Please design the bearing on which a corkscrew's lever turns at the head of the handle. It passes through two frame plates, each 1.2 mm thick and 3.1 mm apart, and should also tie them together there. A 3.0 mm rivet runs through it and holds the lever's two ears, whose inside faces are 7.5 mm apart.

The lever must stay at any angle by light friction on its ears. Its weight asks for only 3 N mm. The ears must also run clear of rivet heads that stand 0.7 mm off the plates nearby. The plates end in a nose of 4.6 mm radius round this pivot. At proof the lever pushes with 550 N, square to the pivot. Damp surroundings; 200,000 a year.

The bush has three jobs: spacing the plates, carrying the lever's thrust and rubbing on its ears. A hollow shouldered rivet does all three. A 6 mm journal fills the 3.1 mm gap, 4.4 mm stems pass through the plates, and a 6 mm head is spun over each side.

The heads are 1.04 mm high. That carries the ears past the neighbouring 0.7 mm rivet heads and makes the bush 7.58 mm long, so the ears spring on with 0.04 mm of grip a side. This is finer than a pressed lever can be held to, so the final drag has to be set with the rivet. Rounded edges on the heads lead the ears on.

The bore is 3.1 mm, which leaves a 0.65 mm wall in the stems. They press on the plates with 550/(2 × 4.4 × 1.2) = 52 MPa. Brass C260 is cold-headed: it spins over easily, rubs well against steel and does not rust.

CAD program (FreeCAD, mm):

```python
"""Nose bush."""

import FreeCAD as App
import Part
from FreeCAD import Vector

RIVET_D = 3
PLAY = 0.1
BUSH_D, BUSH_STEM, BUSH_HEAD, EAR_GRIP = 6, 4.4, 1, 0.04  # a hollow rivet in the nose; the lever's ears spring over its heads and are riveted down to a drag
SHEET = 1.2
GAP = 3.1
FRAME_HALF = GAP / 2 + SHEET


def shouldered_rivet(journal, stem, across, high):
    """As set: the journal lies between the plates, and a flat head is spun over each."""
    top = FRAME_HALF + high
    heads = [
        Part.makeCylinder(across / 2, high, Vector(0, 0, z))
        for z in (FRAME_HALF, -top)
    ]
    shank = Part.makeCylinder(stem / 2, 2 * FRAME_HALF, Vector(0, 0, -FRAME_HALF))
    rivet = Part.makeCylinder(journal / 2, GAP, Vector(0, 0, -GAP / 2))
    rivet = rivet.multiFuse([shank] + heads).removeSplitter()
    rims = [e for e in rivet.Edges if abs(e.CenterOfMass.z) > top - 1e-4]
    return rivet.makeFillet(high / 2, rims)


bush = shouldered_rivet(BUSH_D, BUSH_STEM, BUSH_D, BUSH_HEAD + EAR_GRIP)
bore = Part.makeCylinder((RIVET_D + PLAY) / 2, 4 * FRAME_HALF, Vector(0, 0, -2 * FRAME_HALF))
bush = bush.cut(bore)

result = bush
Part.show(result)
```
